Job: the rigid tube inside a pool robot's brush roller. It turns at 70 rpm round a fixed, sealed motor housing and carries the brush. If the brush jams it sees 1.7 N·m.

x runs along the axis from the inner end; the brush is 132 mm long.
- A ball bearing, 58 mm outside and 7 mm wide, goes in from the inner end and sits at x 12 to 19.
- The motor housing inside is 56.4 mm across up to x 3.9 and over its three screw bosses up to x 10.4, 43.2 mm or less from x 22 to 103, 33.6 mm over its screw heads up to x 105.4, and 21 mm up to x 110.
- The drive adapter enters at x 132 with a 16 mm hexagon, 9 mm long, from which a round stem, 15.4 mm thick, runs on to x 111. Its flange has three 3.3 mm holes at radius 18.5 mm.
- The rubber brush sleeve slides on from the outer end. Its bore tapers from 61.7 to 59.1 mm, with four lengthwise ridges, 0.55 mm high, 3 mm wide at the inner end and 5.4 mm at the outer.

The inside is wet; air and sand must get out. 40,000 a year.

The core needs a true bearing seat and must not swell in water, so it is moulded in acetal.

The outside tapers from 63 to 60.4 mm. That stretches the sleeve by 1.3 mm on diameter at both ends, yet lets it slide on freely for the first half of the way. Four grooves take the ridges and carry the brush's torque.

The bearing is pressed against a shoulder at x 19 with 0.08 mm of interference. Beyond it the wall is about 3 mm between the grooves. At the outer end the adapter's hexagon has 0.15 mm of play in its socket and could turn by 0.9°, but the holes round the three 2.9 mm screws allow only 0.6°. So the screws take the 1.7 N·m first, with 31 N each, which they bear easily; the socket stands behind them. Three ribs tie the socket to the end wall. Three 10 mm holes there let out air and sand.

The weak spot is the inner mouth: under the four grooves only about 1.1 mm of wall remains, and 1.7 mm over the bearing. The grooves are therefore just 0.7 mm deep, which clears the 0.55 mm ridges by 0.15 mm. Grooves 1.3 mm deep would hold the ridges no better, and would leave only 0.5 mm of wall at the mouth and 1.1 mm over the bearing. Filling and cracking there must still be checked on the first mouldings.

CAD program (build123d, mm):

```python
"""Roller core, along Z: its inner end, the brief's x = 0, lies at z = 9. With the adapter screwed on, it is the drive's shaft, in a bearing at each end. Air and sand leave through the holes in its end."""

import math
from build123d import *

WALL = 3
DRAFT = 1.0
LEAST_DRAFT = 0.6
SEAT_TIGHT = 0.08
SMALL_PILOT = 2.3
SMALL_BOSS = 6
CORE_BEARING = (45, 58, 7)
CORE_BEARING_X = 21
ROLLER_X = 9
ROLLER_L = 132
CORE_R = 31.5
CORE_TIP_R = 30.2
HEX_AF = 16
LOBE_R = 18.5
CUT = Mode.SUBTRACT
DOWN = (0, 0, -1)


def slope(angle):
    return math.tan(math.radians(angle))


def polar(radius, angle, centre=(0, 0)):
    return centre[0] + radius * math.cos(math.radians(angle)), centre[1] + radius * math.sin(math.radians(angle))


def level(z):
    return Plane.XY.offset(z)


def outline(points, plane=Plane.XY):
    """A closed sketch that faces along its plane. A point's third number rounds that corner."""
    face = Face(Wire.make_polygon([(p[0], p[1], 0) for p in points]))
    for x, y, radius in (p for p in points if len(p) == 3):
        face = face.fillet_2d(radius, [face.vertices().sort_by_distance((x, y, 0))[0]])
    return plane * (face if face.normal_at().Z > 0 else -face)


def oblong(width, length, radius=0, plane=Plane.XY, at=(0, 0)):
    corners = [(at[0] + a * width / 2, at[1] + b * length / 2) for a, b in ((-1, -1), (1, -1), (1, 1), (-1, 1))]
    return outline([(*corner, radius) for corner in corners] if radius else corners, plane)


def section(*points):
    """Half a section in (radius, z), to revolve about Z."""
    return outline(points, Plane.XZ)


def drafted(face, length, draft=DRAFT):
    """A sketch drawn out along its normal (against it, for a negative length), narrowing by the draft."""
    normal = face.normal_at() * math.copysign(1, length)
    plane = Plane(face.center(), z_dir=normal)
    flat = plane.to_local_coords(face if length > 0 else -face)
    flat = Face(flat.outer_wire())
    flat = flat if flat.normal_at().Z > 0 else -flat
    return plane * Solid.extrude_taper(flat, (0, 0, abs(length)), draft)


def peg(at, way, length, diameter, draft=0.0):
    """A boss or a core pin: it narrows along its way by the draft."""
    plane, tip = Plane(at, z_dir=way), diameter / 2 - length * slope(draft)
    return Solid.make_cone(diameter / 2, tip, length, plane) if draft else Solid.make_cylinder(diameter / 2, length, plane)


def around(shape, count, start=0):
    return [shape.rotate(Axis.Z, start + 360 * k / count) for k in range(count)]


def core_keys(grow=0.0):
    """Four ridges in the sleeve, which lie in grooves of the core. Grown by 0.1, they cut the grooves 0.7 deep, for ridges 0.55 high: deeper ones would thin the mouth."""
    ends = [oblong(4, 3 + 2 * grow + extra, 0, level(z), (r + 1.4 - grow, 0)).outer_wire() for z, r, extra in ((ROLLER_X, CORE_R, 0), (ROLLER_X + ROLLER_L, CORE_TIP_R, 2.4))]
    return around(Solid.make_loft(ends, ruled=True), 4)


def hexagon(across, plane):
    return outline([polar(across / math.sqrt(3), 60 * k) for k in range(6)], plane)


_, seat, width = CORE_BEARING
end, seat, shoulder = ROLLER_X + ROLLER_L, (seat - SEAT_TIGHT) / 2, CORE_BEARING_X + width
with BuildPart() as core:
    revolve(section((0, end), (CORE_TIP_R - 0.8, end), (CORE_TIP_R, end - 0.8), (CORE_R, ROLLER_X), (seat + 0.7, ROLLER_X), (seat + 0.3, CORE_BEARING_X), (seat, CORE_BEARING_X + 1.5), (seat, shoulder),
                    (seat - 0.7, shoulder), (CORE_TIP_R - WALL - 0.1, end - WALL), (11.6, end - WALL), (11.4, end - 9), (0, end - 9)), Axis.Z)
    add([*around(drafted(oblong(17.5, 1.6, 0, level(end - WALL), (19.5, 0)), -6), 3), *around(peg((LOBE_R, 0, end - WALL), DOWN, 6.5, SMALL_BOSS + 0.4, DRAFT), 3)])
    add([drafted(hexagon(HEX_AF + 0.15, level(end)), -9, LEAST_DRAFT), *around(peg((LOBE_R, 0, end), DOWN, 10, SMALL_PILOT, LEAST_DRAFT), 3)], mode=CUT)
    add([*around(peg((21.5, 0, end), DOWN, WALL, 10), 3, 60), *core_keys(0.1)], mode=CUT)

result = core.part
```
